Small slides that carry a needle over a wafer run on plastic bushes with a little play. A spring-loaded shoe, pressed on one rod, is to take up that play while the carriage slides by hand.

The shoe works in a blind bore of 6.2 mm in the carriage, square to the rod. From the bore's floor to the surface of the 6 mm hardened rod is 10 mm. The bore opens into an 8 mm hole that runs round the rod.

Behind the shoe stands a coil spring, 6 mm outside and 4 mm inside. Its free length is 9.5 mm, and it gives the 35 N we want at 7.5 mm.

At assembly, spring and shoe go in first and are held down with a pin. The rod is then pushed in from the side, across the shoe's face.

No oil or grease is allowed here. Each instrument has two such slides with one shoe each, so 400 a year.

Acetal slides dry on hardened steel, which matters where no lubricant may be used. The shoe is a plain turned piece: a disc 6 mm in diameter with a stem behind it.

The spring fixes the disc's thickness. Of the 10 mm between floor and rod it needs 7.5 mm to give 35 N, which leaves 2.5 mm. The spring's rate is 35 / 2 = 17.5 N/mm, so 0.1 mm of wear costs less than 2 N.

The rod drags the shoe along with about 0.15 x 35 = 5 N. The disc stands 1 mm out into the hole round the rod, and the other 1.5 mm of its edge still bears on the bore's wall and takes this drag.

The stem, 3.8 mm in diameter and 3 mm long, stands inside the spring and keeps the two in line. It ends 4.5 mm above the floor. A 0.5 mm chamfer round the sliding face lets the rod ride over the shoe as it is pushed in.

The model, in OpenSCAD:

```openscad
// Slide shoe. Its stem stands in the spring. A pin through the bore's mouth holds it down while the rod is slid over its chamfer.

$fn = 96;

shoe_d = 6;
shoe_t = 2.5;
stem_d = 3.8;
stem_l = 3;
chamfer = 0.5;

module shoe() {
    rotate_extrude()
        polygon([
            [0, -stem_l],
            [stem_d / 2 - chamfer, -stem_l],
            [stem_d / 2, -stem_l + chamfer],
            [stem_d / 2, 0],
            [shoe_d / 2, 0],
            [shoe_d / 2, shoe_t - chamfer],
            [shoe_d / 2 - chamfer, shoe_t],
            [0, shoe_t]
        ]);
}

shoe();
```
